Four cables for a robot's wrist run through the hollow shaft of a reducer. That shaft spins at 3,000 rpm and must never touch them.

Datum: the inner floor of the slow-turning neck in front of the reducer, on the axis; backward is negative.
- Neck: 26 mm bore from 0 to −17. Two M3 threads in its floor on a 34 mm circle, at 0° and 180°.
- Bolt heads in the floor leave a circle of 53 mm free.
- Fast shaft and its pulley: 29 mm bore from −23 to −112.
- Cables: a bundle of 13.4 mm that enters from behind, twists up to 170° each way and may pull sideways with about 10 N.
- The part turns with the neck and is held there only.
- Clean and dry inside; up to 60 °C.

One per robot, 300 robots a year.

Cables slide and twist in this tube, so it is acetal, which is smooth and does not wear their jackets. It is drilled from bar, turned on the tailstock and parted off.

A 22 mm bore gives the 13.4 mm bundle room to twist. The outside is 25.4 mm, so 1.8 mm stay free to the spinning 29 mm bore. In the neck it steps up to 25.9 mm, a close slip fit in 26 mm that keeps it straight.

The tube hangs from the neck by one end, 124 mm of it free. With a 1.7 mm wall and a modulus of about 1,500 N/mm² at 60 °C, 10 N at its tip bend it 10 × 124³ / (3 × 1,500 × 8,930) = 0.47 mm, well inside the 1.8 mm. It ends at −141, 29 mm past the pulley, so the cables are covered before they come near anything fast.

The head is 42 mm across and 3 mm thick, clear of the bolt heads, with two 3.4 mm holes. The bore's mouths are chamfered.

The part in build123d (millimetres):

```python
"""Cable sleeve. z points forward along the axis; the neck's inner floor, the brief's datum, is at z = 193."""

import math
from typing import NamedTuple
from build123d import *

UP = (0, 0, 1)
PITCH = {3: 0.5, 4: 0.7, 5: 0.8, 6: 1, 8: 1.25, 10: 1.5, 12: 1.75, 32: 1.5}
CLEAR = {3: 3.4, 4: 4.5, 5: 5.5, 6: 6.6, 8: 9, 10: 11, 12: 14}
DRILL_POINT = 140


class Holes(NamedTuple):
    """Like holes in one face. kind: through, flat (bottom), seat (H7, with a lead-in), groove (for an O-ring of that bore),
    tap, tap through, tap port (drilled through and tapped at its mouth), ream, ream through."""
    at: list
    out: tuple
    d: float
    depth: float
    kind: str = "through"


def polar(radius, angle):
    return radius * math.cos(math.radians(angle)), radius * math.sin(math.radians(angle))


def ring(circle, count, start=0, centre=(0, 0)):
    spots = [polar(circle / 2, start + 360 * k / count) for k in range(count)]
    return [(centre[0] + a, centre[1] + b) for a, b in spots]


def on_z(z, spots=((0, 0),)):
    return [(x, y, z) for x, y in spots]


LEAD = 0.5
RING_GROOVE = 5.4
PORT_THREAD = 10  # a grease port takes a flush plug, or a nipple in its place
J4_OUTPUT = 176
NECK_WALL = 17
SLEEVE_D, SLEEVE_BORE, SLEEVE_START, SLEEVE_HEAD, SLEEVE_SCREWS = 26, 22, 52, (42, 3), ring(34, 2)
NECK_FLOOR = J4_OUTPUT + NECK_WALL
SLEEVE_SECTION = [(SLEEVE_BORE / 2, SLEEVE_START, LEAD), (SLEEVE_D / 2 - 0.3, SLEEVE_START, 0.3), (SLEEVE_D / 2 - 0.3, J4_OUTPUT - 1), (SLEEVE_D / 2 - 0.05, J4_OUTPUT),
                  (SLEEVE_D / 2 - 0.05, NECK_FLOOR), (SLEEVE_HEAD[0] / 2, NECK_FLOOR), (SLEEVE_HEAD[0] / 2, NECK_FLOOR + SLEEVE_HEAD[1], LEAD), (SLEEVE_BORE / 2, NECK_FLOOR + SLEEVE_HEAD[1], 1)]
SLEEVE_HOLES = Holes(on_z(NECK_FLOOR + SLEEVE_HEAD[1], SLEEVE_SCREWS), UP, CLEAR[3], SLEEVE_HEAD[1])


def outline(corners):
    """A polygon; a third number rounds that corner."""
    area = sum(a[0] * b[1] - b[0] * a[1] for a, b in zip(corners, corners[1:] + corners[:1]))
    with BuildSketch() as sketch:
        Polygon(*[c[:2] for c in corners[::1 if area > 0 else -1]], align=None)
        for x, y, radius in (c for c in corners if len(c) == 3 and c[2]):
            fillet(sketch.vertices().sort_by_distance((x, y, 0))[0], radius)
    return sketch.sketch


def chamfered(section):
    """The points of a lathe section (r, z); a third number chamfers that corner."""
    points = []
    for before, corner, after in zip(section[-1:] + section[:-1], section, section[1:] + section[:1]):
        if len(corner) == 2:
            points.append(corner)
            continue
        for other in (before, after):
            share = corner[2] / math.dist(corner[:2], other[:2])
            points.append(tuple(a + (b - a) * share for a, b in zip(corner[:2], other[:2])))
    return points


def spun(section, at=Plane.XY, mode=Mode.ADD):
    """Revolves a lathe section about the z axis of a plane."""
    revolve(at * (Plane.XZ * outline(chamfered(section))), Axis(at.origin, at.z_dir), mode=mode)


def drilled_depth(holes):
    """How deep the drill's full diameter goes in a blind thread, a port or a reamed hole."""
    return holes.depth + (3 * PITCH[holes.d] if holes.kind == "tap" else 0.8 * (holes.kind == "ream"))


def drill_size(holes):
    if holes.kind.startswith("tap"):
        return round(holes.d - PITCH[holes.d] + 0.001, 1)
    return round(holes.d - 0.2, 1) if holes.kind.startswith("ream") else holes.d


def sink(*groups):
    """Cuts groups of holes into the piece that is being built."""
    tools = []
    for holes in groups:
        r, above = holes.d / 2, 0.3 if holes.kind.startswith("tap") else 0
        section = [(0, above), (r, above), (r, -holes.depth), (0, -holes.depth)]
        if holes.kind == "seat":
            section[1:2] = [(r + LEAD, 0), (r, -LEAD)]
        if holes.kind == "groove":
            section = [(r, 0), (r + RING_GROOVE / 2, 0), (r + RING_GROOVE / 2, -holes.depth), (r, -holes.depth)]
        if holes.kind == "tap port":
            section[2] = (r, -PORT_THREAD)
        if holes.kind in ("tap", "tap port", "ream"):
            core, floor = drill_size(holes) / 2, -drilled_depth(holes)
            section[3:] = [(core, section[2][1]), (core, floor), (0, floor - core / math.tan(math.radians(DRILL_POINT / 2)))]
        tool = Solid.revolve((Plane.XZ * outline(section)).face(), 360, Axis.Z)
        tools.append([Plane(point, z_dir=holes.out) * tool for point in holes.at])
    for group in tools:
        add(group, mode=Mode.SUBTRACT)


with BuildPart() as part:
    spun(SLEEVE_SECTION)
    sink(SLEEVE_HOLES)

result = part.part
```
